This drawer plate holds a robot's power electronics and spreads their heat, about 30 W, without a fan. 200 a year.

Datum: middle of its inner edge; x is the way it draws out. It slides on runners at y ±80, under hooks that leave 6.4 mm and reach 8 mm over its edge. M6 screws hold it at x 186, y ±80. Room ends at x 204 and y ±250. Standing cables rise at x 18, y 20 in a 19 mm bundle and stay when it is drawn out.

Units, screwed from above (centre; pitch x × y):
- M4: converter (98, −188) 142 × 74; bus block (71, 110) 24 × 102; relay (176, 12) 14 × 62; contactors (136; 60, 115, 170) 58 along x; fuses (81, 212) 84 along x and (156, −76) 84 along y.
- M3: board (81, −45) 100 × 70; resistor (91, 18), two screws only, at (−9.15, −9.9) and (9.15, 9.9) from its centre.

Heat without a fan calls for aluminium: a flat 6061 plate, laser-cut and tapped. It is left bare, so that heat and earth pass from the metal cases into it.

The thickness is 6 mm. It slides under the hooks with 0.4 mm of play and gives an M4 thread over eight turns, so nothing needs a nut underneath. There are 22 M4 and 6 M3 threads.

The plate measures 196 × 470 mm with R6 corners, 8 mm short of the room in x and 15 mm on each side.

The cables pass through a slot 36 mm wide and 34 mm deep, open at the inner edge. With a closed hole they would have to be unthreaded; so the plate draws away from them once its plugs are out and its cable lugs are off. Two 6.6 mm holes near the outer edge take the M6 screws, where a hand reaches them first.

The model, in build123d:

```python
"""Power plate."""

from collections import namedtuple
from build123d import *

SHELF_T = 10
CASTOR_H = 128
Case = namedtuple("Case", "length width height plugs fins")
CONVERTER = Case(130, 90, 38, 3, 12)
BUS = Case(90, 40, 34, 4, 0)
RELAY = Case(50, 30, 30, 3, 0)
CASE_EAR = 12
PLATE_FROM, PLATE_TO, PLATE_W, PLATE_T, PLATE_SCREW_X = 264, 460, 470, 6, 450
RUNNER_Y = 80
RUNNER_H = 40
POWER_BOARD = (110, 80)
BOARD_MARGIN = 5
BOARD_POST = 10
CONTACTOR_X = 400
CONTACTOR_Y = (60, 115, 170)
CONTACTOR_HOLES = 58
FUSE_HOLES = 84
CABLE_WELL = (282, 20)
RESISTOR_HOLES = ((-9.15, -9.9), (9.15, 9.9))
SHELF_Z = CASTOR_H + SHELF_T
PLATE_Z = SHELF_Z + RUNNER_H + PLATE_T
CLEAR = {3: 3.4, 4: 4.5, 5: 5.5, 6: 6.6, 8: 9, 10: 11, 12: 12.5}
X, Y, Z = Vector(1, 0, 0), Vector(0, 1, 0), Vector(0, 0, 1)
CUT = Mode.SUBTRACT
NEAR, FAR = -1, 1
SIDES = {NEAR: "near", FAR: "far"}


def at(x, y, z, up=Z, along=None):
    """A place whose own z points 'up' and whose own x points 'along'."""
    return Location(Plane((x, y, z), along or (Y if abs(up.X) > 0.9 else X), up))


POWER_UNITS = {
    "Converter": (CONVERTER, at(362, -188, PLATE_Z)),
    "Bus block": (BUS, at(335, 110, PLATE_Z, Z, Y)),
    "Precharge relay": (RELAY, at(440, 12, PLATE_Z, Z, Y)),
}
FUSES = {"Main fuse": at(345, 212, PLATE_Z), "Control fuse": at(420, -76, PLATE_Z, Z, -Y)}
RESISTOR_AT = at(355, 18, PLATE_Z)
POWER_BOARD_AT = at(345, -45, PLATE_Z + BOARD_POST)


def both(*values):
    return [s * v for v in values for s in SIDES]


def grid(wide, high, x=0, y=0):
    return [(x + u / 2, y + v / 2) for u in both(wide) for v in both(high)]


def case_holes(case):
    return grid(case.length + CASE_EAR, case.width - 16)


def board_holes(size):
    return grid(*(side - 2 * BOARD_MARGIN for side in size))


def under(place, points):
    """Where the points of a placed unit fall on the level plate that carries it."""
    return [tuple((place * Pos(*p)).position)[:2] for p in points]


def holes(d, points):
    with Locations(*points):
        Circle(d / 2, mode=CUT)


def panel(x0, y0, x1, y1, corner=0, mode=Mode.ADD):
    with Locations(((x0 + x1) / 2, (y0 + y1) / 2)):
        if corner:
            RectangleRounded(abs(x1 - x0), abs(y1 - y0), corner, mode=mode)
        else:
            Rectangle(abs(x1 - x0), abs(y1 - y0), mode=mode)


def electrics_plate(way, tapped, small=()):
    """An aluminium heat spreader, with its origin at its inner edge, on the top face. It draws out towards +x if 'way' is 1, towards -x if it is -1."""
    with BuildPart() as plate:
        with BuildSketch(Plane((-way * PLATE_FROM, 0, 0))):
            panel(way * PLATE_FROM, -PLATE_W / 2, way * PLATE_TO, PLATE_W / 2, 6)
            panel(0, CABLE_WELL[1] - 18, way * (CABLE_WELL[0] + 16), CABLE_WELL[1] + 18, 10, CUT)  # cables from below
            holes(CLEAR[6], [(way * PLATE_SCREW_X, y) for y in both(RUNNER_Y)])
            holes(4, tapped)
            if small:
                holes(3, small)
        extrude(amount=-PLATE_T)
    return plate.part


def unit_holes(units):
    return [p for case, place in units.values() for p in under(place, case_holes(case))]


CONTACTOR_SCREWS = [(CONTACTOR_X + u, y) for y in CONTACTOR_Y for u in both(CONTACTOR_HOLES / 2)]
FUSE_SCREWS = [p for place in FUSES.values() for p in under(place, [(u, 0) for u in both(FUSE_HOLES / 2)])]

small = under(POWER_BOARD_AT, board_holes(POWER_BOARD)) + under(RESISTOR_AT, RESISTOR_HOLES)

result = electrics_plate(1, unit_holes(POWER_UNITS) + CONTACTOR_SCREWS + FUSE_SCREWS, small)
```
